Two air outlets in the upright rear panel of an outdoor robot need cover from rain. One design should serve both. Heights are from the top edge of the door below, in mm.

- Outlet A: slots 106 wide, from 22 to 92 high, about 5,900 mm² open.
- Outlet B: slots 92 wide, from 40 to 136 high, about 6,500 mm² open.
- Their centre lines are 191 apart. Sensors on either side leave 175 of width for each cover.
- A switch collar, 29.5 across, sits at height 192.5, 40 to the side of B's centre line.
- The door stands 33.5 out from the panel; the cover should not stick out further.
- The air must leave without being throttled.
- Panel: 1.5 mm painted steel. Quantity: 200 a year.

Rain falls and the air can turn, so a hood open below and at the sides does it. I fold one strip of 1.5 mm DC01, 150 mm wide: a front plate 28 mm off the panel, a roof that slopes down outward by 12 mm, and a 12 mm tab that lies on the panel for welding.

The front plate starts at 17.5 mm, below the lowest slot of either outlet, and the roof meets the panel at 162.5, above the highest. At 150 mm it overhangs the slots by 22 mm or more on each side against slanting rain. The tab ends at 174.5 mm, and the switch collar starts at 177.75, so 3.25 mm is left. A 15 mm tab would leave 0.25 mm, which is less than folding, welding and paint can hold, and a tab that sits high would keep the collar off the panel.

The two sides alone leave about 7,800 mm² open, more than either outlet's slots, and the bottom adds to that, so the air isn't held back. The outer face is 29.5 mm from the panel, inside the door's line. Its edges lie open to a hand, so it is tumbled before it is welded on and powder coated with the panel.

CAD program (build123d, mm):

```python
"""Rain visor. z = 687.5 is the top edge of the door below, y = 0 the panel's outer face and x = 0 the outlet's centre line."""

import math
from functools import cache
from build123d import *

Y = Vector(0, 1, 0)


def tan(degrees):
    return math.tan(math.radians(degrees))


SKIN = 1.5
VISOR_W, VISOR_OUT, VISOR_Z = 150, 28, (705, 838, 850, 862)  # keeps rain out of a grille; its tab ends 3.25 under the switch's collar


def strips(first, second):
    """The facets between two matching lines of corners."""
    return [[first[k], first[k + 1], second[k + 1], second[k]] for k in range(len(first) - 1)]


def across(section, x0, x1):
    """The facets of a section (y, z) that runs from x0 to x1."""
    return strips([(x0, *p) for p in section], [(x1, *p) for p in section])


def folded(thick, side, facets, radius=None):
    """Folded sheet. The facets outline one of its faces, and the metal lies toward side of the first; a facet is bent off the earlier one whose edge it shares."""
    facets = [[Vector(p) for p in facet] for facet in facets]
    radii = radius if isinstance(radius, tuple) else (radius or thick,) * len(facets)

    def edges(facet):
        return list(zip(facet, facet[1:] + facet[:1]))

    def normal(facet):
        return sum((a.cross(b) for a, b in edges(facet)), Vector()).normalized()

    def shared(j):
        for i in range(j):
            for m, (a, b) in enumerate(edges(facets[i])):
                way = (b - a).normalized()
                for n, ends in enumerate(edges(facets[j])):
                    low, high = sorted((p - a).dot(way) for p in ends)
                    if all((p - a).cross(way).length < 1e-4 for p in ends) and min(high, (b - a).length) - max(low, 0) > thick:
                        return i, m, n, way

    if normal(facets[0]).dot(side) < 0:
        facets[0].reverse()
    setbacks, bends = [[0] * len(facet) for facet in facets], []
    for j in range(1, len(facets)):
        i, m, n, way = shared(j)
        if (edges(facets[j])[n][1] - facets[j][n]).dot(way) > 0:
            facets[j].reverse()
            i, m, n, way = shared(j)
        up, turned = normal(facets[i]), normal(facets[j])
        centre = -radii[j - 1] if turned.dot(way.cross(up)) > 0 else radii[j - 1] + thick
        setbacks[i][m] = setbacks[j][n] = abs(centre) * tan(up.get_angle(turned) / 2)
        bends.append((i, m, j, n, way, up, turned, centre))
    flats = []
    for facet, back in zip(facets, setbacks):
        inward = [normal(facet).cross(b - a).normalized() for a, b in edges(facet)]
        lean = [inward[k - 1].dot(inward[k]) for k in range(len(facet))]
        flats.append([p + (inward[k - 1] * (back[k - 1] - c * back[k]) + inward[k] * (back[k] - c * back[k - 1])) / (1 - c * c) for k, (p, c) in enumerate(zip(facet, lean))])
    solids = [Solid.extrude(Face(Wire.make_polygon(flat)), normal(flat) * thick) for flat in flats]
    for i, m, j, n, way, up, turned, centre in bends:
        start, end = edges(flats[i])[m]
        high, low = ((p - start).dot(way) for p in edges(flats[j])[n])
        a, b = start + way * max(low, 0), start + way * min(high, (end - start).length)
        solids.append(Solid.revolve(Face(Wire.make_polygon([a, b, b + up * thick, a + up * thick])), up.get_angle(turned), Axis(a + up * centre, up.cross(turned))))
    return solids[0].fuse(*solids[1:], tol=1e-5).clean()


@cache
def make_rain_visor():
    low, eave, root, top = VISOR_Z
    with BuildPart() as visor:
        add(folded(SKIN, Y, across([(VISOR_OUT, low), (VISOR_OUT, eave), (0, root), (0, top)], -VISOR_W / 2, VISOR_W / 2)))
    return visor.part


result = make_rain_visor()
```
